Three slotted sensors in a wafer lift's column tell the lower limit, home and upper limit, and each needs a stand on the column's flat floor; that makes 450 stands a year. Measured from the floor and from the sensor's mounting face, the sensor has two 3.2 holes 19 apart and 32.5 up, in a base 25.4 wide that reaches 5.5 above and below them. The floor has two M3 threads 14 apart, 9.5 behind the mounting face. A flag on the carriage passes at right angles to that face with its tip 40 above the floor, and the trip point must adjust by 1 each way along its path. A wall and a moving housing leave 16 on each side of the sensor's centre. The only load is the pull of a thin cable, in clean dry air.

The stand joins a floor to an upright face, so one bend does the job: an L of 1.5 mm stainless 304, laser cut and folded.

The upright is 38 high. That backs the sensor's base to its top edge and stays 2 below the flag's tip. At 26 wide it covers the 25.4 base and leaves 3 to the wall and to the moving housing. Two plain 3.4 holes take the sensor.

Adjustment goes into the foot, where slots with 2 of travel run along the flag's path. The sensor then moves with its stand and keeps its height. The foot is 16 long, which leaves 3.8 of metal beyond the slots. At the near end of the adjustment a 5.5 screw head still stops 5.75 from the mounting face, clear of the bend, which ends at 3.

CAD program (CadQuery, mm):

```python
"""Sensor stand."""

import cadquery as cq

CLEAR = {2: 2.4, 2.5: 2.9, 3: 3.4, 4: 4.5, 5: 5.5, 6: 6.6}
THICK_SHEET = 1.5
ADJUST = 2  # travel in a slotted screw hole
FLOOR_Z = 21
SENSOR_BASE = 11
SENSOR_HOLES = 19
SENSOR_Z = 48
STAND_W, STAND_FOOT, STAND_SCREW_X, STAND_SCREW_PITCH = 26, 16, 9.5, 14


def folded(foot, height, width, t):
    """A sheet folded to an L; the inside radius is one thickness."""
    return (
        cq.Workplane("XZ")
        .polyline([(0, 0), (foot, 0), (foot, t), (t, t), (t, height), (0, height)])
        .close()
        .extrude(width / 2, both=True)
        .edges("|Y")
        .edges(cq.selectors.NearestToPointSelector((t, 0, t)))
        .fillet(t)
        .edges("|Y")
        .edges(cq.selectors.NearestToPointSelector((0, 0, 0)))
        .fillet(2 * t)
    )


holes = SENSOR_Z - FLOOR_Z + SENSOR_BASE / 2
stand = folded(STAND_FOOT, holes + SENSOR_BASE / 2, STAND_W, THICK_SHEET)

# slots set the trip point
stand = stand.cut(
    cq.Workplane("XY", origin=(STAND_SCREW_X, 0, 0))
    .rarray(1, STAND_SCREW_PITCH, 1, 2)
    .slot2D(ADJUST + CLEAR[3], CLEAR[3])
    .extrude(THICK_SHEET)
)
stand = stand.cut(
    cq.Workplane("YZ", origin=(0, 0, holes))
    .rarray(SENSOR_HOLES, 1, 2, 1)
    .circle(CLEAR[3] / 2)
    .extrude(THICK_SHEET)
)

result = stand
```
